This undriven bar follows the driven one above it through 72°, keeps the tip of a quadcopter's arm level and carries a claw on which the aircraft grips and lands. From its root, a fixed 3 mm pin through lugs 18 mm wide outside with ends of 3.5 mm radius, the arm's 11 mm gear turns between the lugs about an axis 6.5 mm further out and 7.5 mm up; a connector's 11 mm tongue sits on a 3 mm pin 100 mm out; and the claw's foot, 15 × 18 mm and 5.2 mm thick, is centred at 86 mm with two M2.5 threads 9 mm apart across the bar. The driven bar above is 6 mm high. A hard landing on the claw brings about 96 N, 78 mm from the root; forty are needed a year.

Straddling 18 mm lugs with 0.3 mm of play a side makes the bar 18.6 mm wide inside. Sides of 3.2 mm bring it to 25 mm.

The landing load rests between the two pins, so the root takes only 96 × 22/100 = 21 N. At the outer window's far end that bends two rails of 4.5 × 6 mm with 21 × 76/54 = 30 MPa. PETG yields near 35. Reckoned as solid, that holds without much reserve and is still to be tested, but the piece is cheap to replace, so I print it.

Near the root the gear and lugs leave no room for a web. A curved shell, 1.4 mm thick and 10 mm in radius, passes underneath and ties the two sides together. Further out a 2.4 mm web with two windows does the same. The claw's foot sits in a pocket under that web, and its screws are countersunk from above, clear of the driven bar. Both pivots are reamed to 3.03 mm and run on their pins.

The part in OpenSCAD (millimetres):

```openscad
// Lower talon bar. The following bar: it straddles the lugs, and a curved shell ties its sides together under the gear.

$fn = 96;
eps = 0.01;

TALON = 100;  // pin to pin
BAR_W = 18;
BAR_H = 6;
TONGUE = 11;
PLAY = 0.3;
WIDE_FORK = TONGUE + 2 * PLAY;
FORK_DEPTH = 6;
LOW_W = 25;
LOW_INNER = BAR_W + 2 * PLAY;
LOW_WEB = 2.4;
PIN_D = 3;
LEAD_IN = 0.3;
RUN_BORE = PIN_D + 0.03;
LOW_WINDOWS = [35, 65];
LOW_WINDOW = [22, 16];
LOW_WEB_START = 18;
SHELL_X = 3.5;
SHELL_R = 10;
SHELL_T = 1.4;
FOOT_X = 86;
FOOT_SCREW_Y = 4.5;
M25_CLEAR = 2.9;
M25_SINK = 5.7;

// The outline round two equal circles.
module slot(a, b, radius) {
    hull()
        for (p = [a, b])
            translate(p) circle(radius);
}

// Cutter for a reamed hinge hole along y, with a lead-in at both mouths.
module pin_bore(width, d) {
    r = d / 2;
    half = width / 2;
    mouth = r + LEAD_IN + eps;
    rotate([90, 0, 0])
        rotate_extrude()
            polygon([
                [0, -half - eps], [mouth, -half - eps], [r, LEAD_IN - half],
                [r, half - LEAD_IN], [mouth, half + eps], [0, half + eps]
            ]);
}

// Cutter for a countersunk screw, going down from its head at z = 0.
module screw_hole() {
    translate([0, 0, -BAR_H])
        cylinder(h = BAR_H + eps, d = M25_CLEAR);
    translate([0, 0, -M25_SINK / 2])
        cylinder(h = M25_SINK / 2 + eps, r1 = 0, r2 = M25_SINK / 2 + eps);
}

// An xz profile, extruded over the full width of the bar.
module across() {
    rotate([90, 0, 0])
        linear_extrude(LOW_W, center = true)
            children();
}

module webbed_bar() {
    difference() {
        across()
            slot([SHELL_X - SHELL_R + BAR_H / 2, 0], [TALON, 0], BAR_H / 2);
        translate([0, 0, -BAR_H / 2 - LOW_WEB])
            linear_extrude(BAR_H) {
                translate([0, -LOW_WINDOW[1] / 2])
                    square([FOOT_X, LOW_WINDOW[1]]);
                translate([FOOT_X, 0])
                    square([2 * (TALON - FORK_DEPTH - FOOT_X), LOW_INNER], center = true);
            }
        cube([2 * LOW_WEB_START, LOW_INNER, BAR_H + 2 * eps], center = true);
    }
}

module shell() {
    across()
        translate([SHELL_X, 0])
            difference() {
                circle(SHELL_R, $fn = 192);
                circle(SHELL_R - SHELL_T, $fn = 192);
                translate([-2 * SHELL_R, 0])
                    square([4 * SHELL_R, 2 * SHELL_R]);
            }
}

difference() {
    union() {
        webbed_bar();
        shell();
    }
    cube([2 * SHELL_R, LOW_INNER, BAR_H + 1], center = true);
    for (x = LOW_WINDOWS)
        translate([x, 0, 0])
            cube([LOW_WINDOW[0], LOW_WINDOW[1], BAR_H + 2 * eps], center = true);
    translate([TALON, 0, 0])
        cube([2 * FORK_DEPTH, WIDE_FORK, BAR_H + 2 * eps], center = true);
    for (x = [0, TALON])
        translate([x, 0, 0])
            pin_bore(LOW_W, RUN_BORE);
    for (y = [-FOOT_SCREW_Y, FOOT_SCREW_Y])  // claw screws
        translate([FOOT_X, y, BAR_H / 2])
            screw_hole();
}
```
